This mount holds an N20 gear motor in line with the axle it drives. The motor weighs 15 g and stalls at 0.06 N m. Its front face is the datum, z toward the axle: it has a 4 mm pilot boss 0.7 mm high, a 3 mm shaft, and two M1.6 threads 9 mm apart.

The fixed structure ahead has a round boss, 16.4 mm in diameter, that ends at z = 5.2. Two 5 mm posts end at z = 2.2, 12.6 mm either side of the axis in line with the M1.6 threads, and take 2.2 mm tapping screws. The turning axle has an 8 mm head that begins at z = 4.2; the M1.6 screw heads are 1.3 mm high and must clear it. The shaft slides into a close socket in the axle, which should decide where the motor ends up. Some 100 are wanted each year.

The axle's socket must set the motor's centre, so the mount only guides it roughly. Its bore is 16.9 mm over the 16.4 mm boss, and the holes for the tapping screws have the same 0.25 mm of float. The shaft finds its line first, and then the screws are tightened.

A floor 2.2 mm thick lies between the motor and the posts. With heads of 1.3 mm on it, the M1.6 screws end at z = 3.5, 0.7 mm short of the axle. The cone that bevels the cup's mouth runs on down into the floor and dishes its middle, 7.5 mm across at the top. Each 3.2 mm head so bears on 3.6 of the 4.9 mm² round its 2 mm hole. That is still enough: the stall torque puts 0.06 / 0.009 = 6.7 N across each M1.6 screw, and to hold it by friction, at 0.3, takes a clamp of 22 N, or 6.2 N/mm² under the head, where ABS yields at some 40. The wall is 1 mm thick and rises to z = 7.2, so it overlaps the boss by 2 mm.

The two ears are one 6 mm wide slot shape across the floor. Their screws are 25.2 mm apart, so the stall torque loads each with only 0.06 / 0.0252 = 2.4 N. Solid ABS is enough for that. It is printed on the motor's face, which leaves the open cup upward and needs no support.

CAD program (FreeCAD, mm):

```python
"""Motor cup. Axis z, toward the axle; z = 0 is the face for the motor. It fits loosely over the fixed boss, and stops on the two posts."""

import FreeCAD as App
import Part
from FreeCAD import Vector

PUSH = 0.1
MOTOR_BOSS_D = 4
MOTOR_HOLES = 9
MOTOR_GAP = 5.2
BOSS_D = 16.4
CUP_FLOOR, CUP_SOCKET, CUP_WALL = 2.2, 2, 1
CUP_SCREW_Y = 12.6
POST_D = 5
CUP_FLOAT = 0.25  # the shaft lines the motor up before the cup's screws are tightened
TAP_D = 2.2

socket_r, top = BOSS_D / 2 + CUP_FLOAT, MOTOR_GAP + CUP_SOCKET
cup = Part.makeCylinder(socket_r + CUP_WALL, top)

ear_r = (POST_D + 1) / 2
a, b = Vector(ear_r, -CUP_SCREW_Y, 0), Vector(ear_r, CUP_SCREW_Y, 0)
c, d = Vector(-ear_r, CUP_SCREW_Y, 0), Vector(-ear_r, -CUP_SCREW_Y, 0)
slot = Part.Wire([
    Part.LineSegment(a, b).toShape(),
    Part.Arc(b, Vector(0, CUP_SCREW_Y + ear_r, 0), c).toShape(),
    Part.LineSegment(c, d).toShape(),
    Part.Arc(d, Vector(0, -CUP_SCREW_Y - ear_r, 0), a).toShape(),
])
cup = cup.fuse(Part.Face(slot).extrude(Vector(0, 0, CUP_FLOOR))).removeSplitter()

# the 90 degree countersink runs down to its point, so it also dishes the floor
sink_r = socket_r + 0.3
cup = cup.cut(Part.makeCylinder(socket_r, top - CUP_FLOOR, Vector(0, 0, CUP_FLOOR)))
cup = cup.cut(Part.makeCone(0, sink_r, sink_r, Vector(0, 0, top - sink_r)))

# N20 face: pilot for its boss and two M1.6 screws
holes = [(0, MOTOR_BOSS_D / 2 + PUSH)]
for side in (-1, 1):
    holes.append((side * MOTOR_HOLES / 2, 2 / 2))
    holes.append((side * CUP_SCREW_Y, TAP_D / 2 + CUP_FLOAT))
for y, r in holes:
    cup = cup.cut(Part.makeCylinder(r, 3 * CUP_FLOOR, Vector(0, y, -CUP_FLOOR)))

result = cup.removeSplitter()
Part.show(result)
```
